- First wheel of a clockwork toy. A pair of pawls turns it, and it drives two pinions.
- Axial datum: the front face of the pawl carrier, with the gear side positive (mm).
- Shaft: 2.0 steel; the wheel turns loose on it while the spring is wound.
- Pawls: two, opposite each other, from 0 to 1.1; tips at radius 6.25, end faces raked 12°. They drive the wheel clockwise, seen from the gear side. Each can bend inward to radius 5.9. A 4.1 round seat is open in the carrier's middle.
- Pinions: nine teeth, module 0.5, profile shift +0.35, from 0 to 2.45, both 10.25 from the shaft.
- Beyond 2.45 only a cylinder about 4 across is free round the shaft. The case wall is at 5.2.
- Load: up to 100 N mm from the pawls.
- Yearly need: 100,000.

The centre distance fixes the tooth count: 2 × 10.25 / 0.5 − 9 = 32. The shift is −0.35 to match the pinions. The wheel's teeth are long and thinned by 0.14 mm for backlash, so play at moulded pivots neither jams nor parts the mesh. At 100 N mm the tooth force is 100 / 8 = 12.5 N.

The pawls work inside the wheel, which saves a separate ratchet ring. The recess is 1.1 mm deep in a 1.9 mm thick wheel, leaving a 0.8 mm web, and 0.9 mm stands between notches and tooth roots. Eight notches catch both pawls together. Their raked faces draw the pawls in.

So thin a wheel would wobble, so its 3.8 mm hub runs on the shaft for 4.95 mm with a 2.15 mm bore. Acetal runs well on steel.

The gate sits in a well 0.6 mm deep in the hub's end, which keeps its scar off the face that meets the case.

CAD program (CadQuery, mm):

```python
"""Main gear, its shaft along Z. The brief's datum, the face of the pawl carrier, lies at Z = 0.2."""

from math import acos, atan2, cos, degrees, dist, pi, radians, sin, sqrt, tan
import cadquery as cq

WALL = 1.0
SHAFT_PLAY = 0.15
SLIP = 0.05  # the least step or gap
FLOAT = 0.15  # end float on each side of a wheel
BEARING_LEAD_IN = 0.15
INSIDE_R = 0.35


def polar(radius, angle, centre=(0, 0)):
    return (centre[0] + radius * cos(radians(angle)), centre[1] + radius * sin(radians(angle)))


def bearing(a, b):
    return degrees(atan2(b[1] - a[1], b[0] - a[0]))


MODULE = 0.5
PRESSURE_ANGLE, SHIFT, ROOT_ROUND = 20, 0.35, 0.3
WHEEL_ADDENDUM, WHEEL_DEDENDUM, BACKLASH = 1.15, 1.25, 0.14
MAIN_TEETH = 32
ARBOR_D = 2.0
SHAFT_CHAMFER = 0.2
CASE_HALF, SPRING_ROOM = 6.4, 4.3
CASE_FLOOR = CASE_HALF - WALL
PARTITION_FROM = SPRING_ROOM - CASE_FLOOR
PARTITION_TO = PARTITION_FROM + WALL
TRAIN_FROM, TRAIN_TO = PARTITION_TO + FLOAT, CASE_FLOOR - FLOAT
FIRST_PLANE = TRAIN_FROM + FLOAT
FACE_WIDTH, PLANE_GAP, THRUST_GAP = 1.0, 0.45, 0.1
THIRD_PLANE = TRAIN_TO - FLOAT - FACE_WIDTH
SECOND_PLANE = THIRD_PLANE - PLANE_GAP - FACE_WIDTH
MAIN_FROM, MAIN_TO = FIRST_PLANE + THRUST_GAP, SECOND_PLANE - PLANE_GAP
GATE_SINK, WELL_WIDTH, WELL_OVERRUN = 0.6, 1.2, 0.4  # the wheels' gates lie below their thrust faces
GATE_PLANE = TRAIN_TO - GATE_SINK
NOTCHES, CREST_R, NOTCH_R = 8, 5.9, 6.3
PAWL_OFFSET, PAWL_THICKNESS, PAWL_WIDTH, PAWL_RAKE = 4.2, 0.7, 1.1, 12
PAWL_TOP = PAWL_OFFSET + PAWL_THICKNESS / 2
PAWL_TIP = (sqrt((NOTCH_R - SLIP) ** 2 - PAWL_TOP ** 2), PAWL_TOP)
MAIN_HUB_D = 3.8
RATCHET_TO = FIRST_PLANE + PAWL_WIDTH


def gear_outline(plane, teeth, shift, addendum, dedendum, backlash):
    """Involute teeth; the first one points along +X."""
    pitch_r, pressure = MODULE * teeth / 2, radians(PRESSURE_ANGLE)
    base_r, tip_r, root_r = pitch_r * cos(pressure), pitch_r + MODULE * (shift + addendum), pitch_r + MODULE * (shift - dedendum)
    thickness = MODULE * (pi / 2 + 2 * shift * tan(pressure)) - backlash

    def half_angle(r):
        roll = acos(min(base_r / r, 1))
        return degrees(thickness / (2 * pitch_r) + tan(pressure) - pressure - tan(roll) + roll)

    foot_r = root_r + ROOT_ROUND * MODULE
    radii = [base_r + (tip_r - base_r) * share for share in (0, 0.25, 0.6, 1)]
    step = 360 / teeth
    outline = plane.moveTo(*polar(foot_r, -half_angle(foot_r)))
    for k in range(teeth):
        middle = k * step
        rising = [polar(r, middle - half_angle(r)) for r in radii]
        falling = [polar(r, middle + half_angle(r)) for r in reversed(radii)]
        outline = (
            outline.lineTo(*rising[0])
            .spline(rising[1:], includeCurrent=True)
            .threePointArc(polar(tip_r, middle), falling[0])
            .spline(falling[1:], includeCurrent=True)
            .lineTo(*polar(foot_r, middle + half_angle(foot_r)))
            .threePointArc(polar(root_r, middle + step / 2), polar(foot_r, middle + step - half_angle(foot_r)))
        )
    return outline.close()


base = cq.Workplane("XY", origin=(0, 0, MAIN_FROM))
gear = gear_outline(base, MAIN_TEETH, -SHIFT, WHEEL_ADDENDUM, WHEEL_DEDENDUM, BACKLASH).extrude(MAIN_TO - MAIN_FROM)

# Recess with the ratchet's notches; their raked faces draw the pawls in
root = polar(SLIP, 90 - PAWL_RAKE, PAWL_TIP)
crest = polar(2 * (NOTCH_R - CREST_R) / sqrt(3), -90 - PAWL_RAKE, root)
(root_r, root_angle), (crest_r, crest_angle) = [(dist((0, 0), at), bearing((0, 0), at)) for at in (root, crest)]
recess = base.moveTo(*polar(crest_r, crest_angle))
for turn in range(0, 360, 360 // NOTCHES):
    start, end = turn + root_angle, turn + crest_angle + 360 / NOTCHES
    recess = recess.lineTo(*polar(root_r, start)).threePointArc(
        polar((root_r + crest_r) / 2, (start + end) / 2), polar(crest_r, end)
    )
gear = gear.cut(recess.close().extrude(RATCHET_TO + THRUST_GAP - MAIN_FROM))

# The hub runs on the arbor over its whole length, under the teeth too
hub = base.circle(MAIN_HUB_D / 2).extrude(TRAIN_TO - MAIN_FROM).faces("|Z").edges().chamfer(SHAFT_CHAMFER)
gear = (
    gear.union(hub)
    .edges("%CIRCLE")
    .edges(cq.selectors.NearestToPointSelector((0, 0, MAIN_TO)))
    .fillet(INSIDE_R)
)

bore_r = (ARBOR_D + SHAFT_PLAY) / 2
bore = (
    cq.Workplane("XZ")
    .polyline([
        (0, MAIN_FROM),
        (bore_r + 2 * BEARING_LEAD_IN / 3, MAIN_FROM),
        (bore_r, MAIN_FROM + BEARING_LEAD_IN),
        (bore_r, TRAIN_TO),
        (0, TRAIN_TO),
    ])
    .close()
    .revolve(360, (0, 0), (0, 1))
)

# The notch in the hub's end, in which the gate's scar stays clear of the case
gate_well = cq.Workplane("XY", origin=(0, 0, GATE_PLANE)).box(
    MAIN_HUB_D / 2 + WELL_OVERRUN, WELL_WIDTH, GATE_SINK, centered=(False, True, False)
)

result = gear.cut(bore).cut(gate_well)
```
